- Safety pin through a hollow rubber mount. If the rubber tears or pulls out, it keeps a drone's camera plate from dropping off. In normal flight it must not touch the upper part of the mount.
- Datum: the frame plate's upper face, z up.
- Frame plate: 1.6 mm thick, hole 8 mm.
- Mount: bore 6.4 mm throughout its necks. Its lower end is a 10.4 mm head with its face at z = -3.1; its upper end is at z = 10.5 and needs 1.5 mm of free rise.
- Camera plate: from z = 7 to 9, hole 8 mm.
- On top goes an M3 washer, 3.2 x 9 mm and 0.7 to 0.9 mm thick, held by a DIN 6799 clip of size 2.3, 0.6 mm thick.
- Worst case: a 30 N knock, all on one pin, sideways or upward.
- The pin goes in from below; the floor is 17 mm under the datum.
- 4,000 a year.

The pin is a stack of diameters on one axis, so I turn it from 6061-T6 bar and anodise it.

From below, a 10.4 mm head, 1.2 mm thick, covers the end of the mount. Next comes a 6.45 mm seat up to z = 0. It plugs the lower neck with a light grip, so the rubber can't shrink inward and slip out of the frame plate.

Above that the pin tapers to a 4 mm stem, which leaves 1.2 mm all round for the mount to move. A 30 N push at the camera plate bends the stem's root with about 205 N mm, or 33 MPa.

The stem ends in a shoulder at z = 12, where the washer sits, 1.5 mm above the rubber. At 9 mm the washer can't pass the 8 mm hole. The clip's groove begins 1.0 mm above the shoulder, so the clip goes in even over a 0.9 mm washer. At the 2.3 mm groove, 30 N upward is only about 7 MPa.

CAD program (FreeCAD, mm):

```python
"""Damper pin."""

import FreeCAD as App
import Part
from FreeCAD import Vector

PLATE_T = 1.6
CLIP_GROOVE_D = 2.3
CLIP_GROOVE_W = 0.65
EDGE = 0.3  # lead-in and edge break
DAMPER_GAP = 7
DAMPER_HEAD_D = 10.4
DAMPER_HEAD_H = 1.5
PIN_HEAD_H, PIN_SEAT_D, PIN_STEM_D, PIN_END_D, PIN_PLAY, PIN_TIP = 1.2, 6.45, 4, 3, 1.5, 1.2
PIN_WASHER = (3.2, 9, 0.8)  # ISO 7093 M3
PIN_END_ROOM = 0.2  # under the clip, for the thickest washer
NOSE_T = 2
PIN_SHOULDER = DAMPER_GAP + NOSE_T + DAMPER_HEAD_H + PIN_PLAY
PIN_GROOVE = PIN_SHOULDER + PIN_WASHER[2] + PIN_END_ROOM


def turned(profile):
    """A solid of revolution about z through points (radius, z)."""
    points = [Vector(r, 0, z) for r, z in profile]
    face = Part.Face(Part.makePolygon(points + points[:1]))
    return face.revolve(Vector(0, 0, 0), Vector(0, 0, 1), 360)


def make_ring(bore, outside, height):
    return Part.makeCylinder(outside / 2, height).cut(Part.makeCylinder(bore / 2, height))


def damper_pin_profile():
    """Radius and height from the tip down to the head, without the clip's groove; z = 0 is the top of the bottom plate."""
    end, stem, seat, head = PIN_END_D / 2, PIN_STEM_D / 2, PIN_SEAT_D / 2, DAMPER_HEAD_D / 2
    tip, under = PIN_GROOVE + CLIP_GROOVE_W + PIN_TIP, -PLATE_T - DAMPER_HEAD_H
    return [(end - EDGE, tip), (end, tip - EDGE), (end, PIN_SHOULDER), (stem, PIN_SHOULDER), (stem, seat - stem), (seat, 0), (seat, under), (head, under), (head, under - PIN_HEAD_H)]


profile = damper_pin_profile()
pin = turned([(0, profile[0][1]), *profile, (0, profile[-1][1])])
groove = make_ring(CLIP_GROOVE_D, PIN_STEM_D, CLIP_GROOVE_W)
pin = pin.cut(groove.translated(Vector(0, 0, PIN_GROOVE)))

result = pin
Part.show(result)
```
